Above each finger of a hand trainer, a fixed rail guides a slider about the patient's knuckle, where no axle can go. Distances in mm forward/up from the knuckle axis.

- Slider: 10 wide. On each side, rollers 4.5 in diameter and 3.2 long run at radii of 24.3 and 17.7. With the finger straight they stand at 92° and 122° from forward; bending takes 55° off both. A fault must not drive it further.
- Hand plate: underside 16 up, M3 screws from above at −26 and −35.5.
- Crossbar: a 16.2 wide notch with its floor 39 up. An M2.5 screw at 84.3 goes up through it and the rail into the actuator's hook, whose foot lies 43.5 up.
- A 2 mm cross pin at 49/32 works the finger's linkage.
- Keep the finger's space free up to 10 above the axis.
- Loads: 20 N down at 59 forward; up to 100 N from the actuator at 78/56.
- 1,200 a year.

The slider needs support on both sides, so the rail is a 16 mm bar with a 10.4 mm window down its middle. That leaves 0.2 mm beside the slider and two cheeks of 2.8 mm.

Each cheek has two arc slots, 4.6 mm wide for the 4.5 mm rollers. They run 0.3° beyond the travel at each end and so stop a runaway drive. Between them only 2 mm of metal remains, and 2.4 mm outside the larger one. That is why I choose 7075-T6, with about twice the yield strength of 6061.

Milling suits it: the window from above, then each cheek from its side.

Behind the arcs the root stays solid, down to a 5.5 mm foot under the hand plate. If the crossbar gave no help, 20 N would make 20 × (59 + 26) = 1,700 N mm at the front screw: 1,700 / (13 × 5.5² / 6) = 26 MPa. Forward, the cheeks rise as a slim beam to a 4.5 mm seat between crossbar and hook.

CAD program (CadQuery, mm):

```python
"""Finger rail."""

import math
import cadquery as cq

KNUCKLE_BEND = 55
RAIL_W, WINDOW_W, WINDOW_Y, WINDOW_R, ROOT_Y = 16, 10.4, (-22, 71), 5.1, -16.8
ROOT_WINDOW_Y, ROOT_TOP = -17.3, 17.5  # behind and under these the root is solid
FOOT_W, FOOT_Z, FOOT_Y, FOOT_HOLES = 9, (10.5, 16), (-41, -31), (-26, -35.5)
ARC_OUT, ARC_IN, NOSE_Y = 29, 12, 24
TRACKS = ((24.3, 92), (17.7, 122))  # radius of each arc slot, and its roller's angle with the finger straight
TRACK_W = 4.6
OVERRUN = 0.3
SEAT_Z = 39
SEAT_Y = (72, 88)
CAP_Z = 43.5
CAP_SCREW_Y = 84.3
ANCHOR = (49, 32)  # the cross pin that works the finger's linkage
PIN_D = 2


def polar(r, angle, about=(0, 0)):
    return about[0] + r * math.cos(math.radians(angle)), about[1] + r * math.sin(math.radians(angle))


def side_plane():
    """The rail's side at -x, drawn in (y, z)."""
    return cq.Workplane("YZ", origin=(-RAIL_W / 2, 0, 0))


def outline(*corners):
    """A rail-wide body through corners (y, z) or (y, z, radius)."""
    body = side_plane().polyline([c[:2] for c in corners]).close().extrude(RAIL_W)
    for y, z, *radius in corners:
        if radius:
            body = body.edges(cq.selectors.NearestToPointSelector((0, y, z))).fillet(radius[0])
    return body


def arc_slot(r, start, end, width):
    """A round-ended slot about the origin."""
    mid, h = (start + end) / 2, width / 2
    tips = [polar(h, a + turn, polar(r, a)) for a, turn in ((start, -90), (end, 90))]
    return (
        side_plane()
        .moveTo(*polar(r + h, start))
        .threePointArc(polar(r + h, mid), polar(r + h, end))
        .threePointArc(tips[1], polar(r - h, end))
        .threePointArc(polar(r - h, mid), polar(r - h, start))
        .threePointArc(tips[0], polar(r + h, start))
        .close()
        .extrude(RAIL_W)
    )


BEAM = ((NOSE_Y, FOOT_Z[0], 4), (29, 23.5, 6), (54, 29.7, 40), (68.5, 35, 4), (SEAT_Y[0], SEAT_Z, 2.5), (SEAT_Y[1], SEAT_Z), (SEAT_Y[1], CAP_Z), (73.5, CAP_Z, 6), (53, 35.7, 30), (12, 25))


def rail_side(end, top):
    """A rail seen from the side: the root, arcs about the knuckle, then the beam."""
    side = (
        side_plane().circle(ARC_OUT).extrude(RAIL_W)
        .intersect(outline((ROOT_Y, FOOT_Z[0]), (20, FOOT_Z[0]), (20, 30), (ROOT_Y, 30)))
        .union(outline((10, 20), (10, FOOT_Z[0]), *BEAM))
        .union(outline((ROOT_Y, FOOT_Z[0]), (ROOT_Y, top), (end, top, 1), (end, FOOT_Z[0], 1)))
    )
    side = side.edges(cq.selectors.NearestToPointSelector((0, ROOT_Y, top))).fillet(2.1)
    side = side.edges(cq.selectors.BoxSelector((-1, 5, 24), (1, 18, 30))).fillet(10)
    side = side.cut(side_plane().circle(ARC_IN).extrude(RAIL_W))
    for r, angle in TRACKS:
        side = side.cut(arc_slot(r, angle - KNUCKLE_BEND - OVERRUN, angle + OVERRUN, TRACK_W))
    return side


RAIL_WINDOWS = ((WINDOW_Y[0], ROOT_TOP), (ROOT_WINDOW_Y, FOOT_Z[0] - 0.2))  # rear end and floor of each cut


def make_rail():
    """Two cheeks with arc slots about the wearer's knuckle; the slots' ends are the hard stops."""
    rail = rail_side(FOOT_Y[0], FOOT_Z[1])
    for rear, floor in RAIL_WINDOWS:
        rail = rail.cut(
            cq.Workplane("XY", origin=(0, (rear + WINDOW_Y[1]) / 2, floor))
            .rect(WINDOW_W, WINDOW_Y[1] - rear)
            .extrude(60)
            .edges("|Z")
            .fillet(WINDOW_R)
        )
    rail = rail.cut(
        cq.Workplane("XY")
        .pushPoints([(s * (FOOT_W + RAIL_W) / 2, sum(FOOT_Y) / 2) for s in (-1, 1)])
        .rect(RAIL_W, FOOT_Y[1] - FOOT_Y[0])
        .extrude(60)
    )
    rail = rail.cut(cq.Workplane("XY", origin=(0, CAP_SCREW_Y, CAP_Z)).circle(2.7 / 2).extrude(-10))
    rail = rail.cut(
        cq.Workplane("XY", origin=(0, 0, FOOT_Z[1]))
        .pushPoints([(0, y) for y in FOOT_HOLES])
        .circle(3 / 2)
        .extrude(-6)
    )
    return rail.cut(side_plane().moveTo(*ANCHOR).circle(PIN_D / 2).extrude(RAIL_W))


result = make_rail()
```
